In a robot's wrist, a shaft bearing of 12 x 37 x 12 mm sits in a 37 mm bore of an aluminium housing. Something must stop its outer ring creeping back toward the motor, whose pilot face lies 51.0 mm behind the ring. A coupling 25 mm across turns in between, and the heads of its clamp screws swing 27 mm across. The gears push the shaft back with about 100 N. The motor's flange must still seat fully on the housing. The space is closed and dry, and the arm is used at 5 to 40 °C. Each robot has two such shafts, so 800 are needed a year.

A plain tube between the motor's face and the outer ring does this with no groove or extra screws. It is turned from aluminium 6061 tube, which grows with warmth as the housing does, so the end play hardly changes.

The length is 50.8, 0.2 short of the gap. The motor therefore seats on its flange and never on the sleeve, and the bearing can shift by no more than that 0.2.

The outside is 36.8, a loose slide in the 37 mm bore, so it can be pushed in by hand and drawn out again. The 31 mm bore clears the turning coupling by 3 mm a side, and its screw heads by 2 mm, and keeps the end on the bearing's outer ring.

The wall is 2.9 mm. Chamfers leave an end face of about 202 mm², so 100 N gives 0.5 MPa.

CAD program (CadQuery, mm):

```python
"""Bearing sleeve."""

import cadquery as cq

LEAD_IN = 0.5
MOTOR_60_PILOT_H = 3
MOTOR_60_REACH = 30
WRIST_DECK = 580
SHAFT_BEARING = (12, 37, 12)
COUPLING_HUB, COUPLING_GAP = 11, 12  # size 12
SHAFT_END = WRIST_DECK + MOTOR_60_REACH + COUPLING_GAP
REAR_BEARING = SHAFT_END + COUPLING_HUB + 1
SLEEVE_D = SHAFT_BEARING[1] - 0.2
SLEEVE_BORE = 31
SLEEVE_LONG = REAR_BEARING - WRIST_DECK - MOTOR_60_PILOT_H - 0.2


sleeve = (
    cq.Workplane("XY")
    .circle(SLEEVE_D / 2)
    .circle(SLEEVE_BORE / 2)
    .extrude(SLEEVE_LONG)
    .faces("<Z or >Z")
    .edges()
    .chamfer(LEAD_IN)
)

result = sleeve
```
